Each blade of a bioreactor's stirrer needs a short arm that joins it permanently to the hub. A stirrer set has six, so we need 1,800 a year.

Radii are from the shaft axis. The hub is 22 mm across. It has radial drilled sockets of 5.1 mm that keep their full diameter down to radius 9.5, with a 118° drill point below. The blade is 1.5 mm sheet with a notch 5.3 mm wide, from radius 17 to 23, and it is set at 35° to the plane of rotation.

At worst one blade jams and takes the motor's whole 0.5 N m at its tip, radius 35, which is 14 N. The arm runs in culture, and it is washed and steamed at 121 °C.

A round arm lets the blade be set to its 35° in a jig before welding, with no matching flats. It is turned from 316L bar, TIG welded to hub and blade, then electropolished with the finished impeller.

At 5 mm it slips into the 5.1 mm socket. The jam load bends it most at the hub's surface: 14.3 N x 24 mm = 343 N mm on a section modulus of 12.3 mm³, or 28 MPa. That is low for this steel.

The socket is full size for only 1.5 mm, so the foot must use its bottom too. The foot is a blunt cone at the drill point's angle. It beds on the socket's slope and sets the arm's reach. The flat tip of the cone stays clear of the drill's point.

The outer end stops at radius 23, the end of the notch, and has a 0.5 mm chamfer.

The model, in CadQuery:

```python
"""Blade stalk.

Z runs outward along the arm, from 0 at radius 9.5 from the shaft axis, where the socket's full diameter ends."""

from math import radians, tan
import cadquery as cq

EDGE = 0.5
PLAY = 0.1  # of a spigot in its bore
DRILL_POINT = tan(radians(31))
STALK_D, STALK_END_R = 5, 23
SOCKET_D = STALK_D + PLAY
SOCKET_R = 9.5

r, top = STALK_D / 2, STALK_END_R - SOCKET_R
shoulder, foot = -DRILL_POINT * PLAY / 2, -DRILL_POINT * (SOCKET_D - r) / 2
stalk = (
    cq.Workplane("XZ")
    .polyline([(0, foot), (r / 2, foot), (r, shoulder), (r, top - EDGE), (r - EDGE, top), (0, top)])
    .close()
    .revolve(360, (0, 0, 0), (0, 1, 0))
)

result = stalk
```
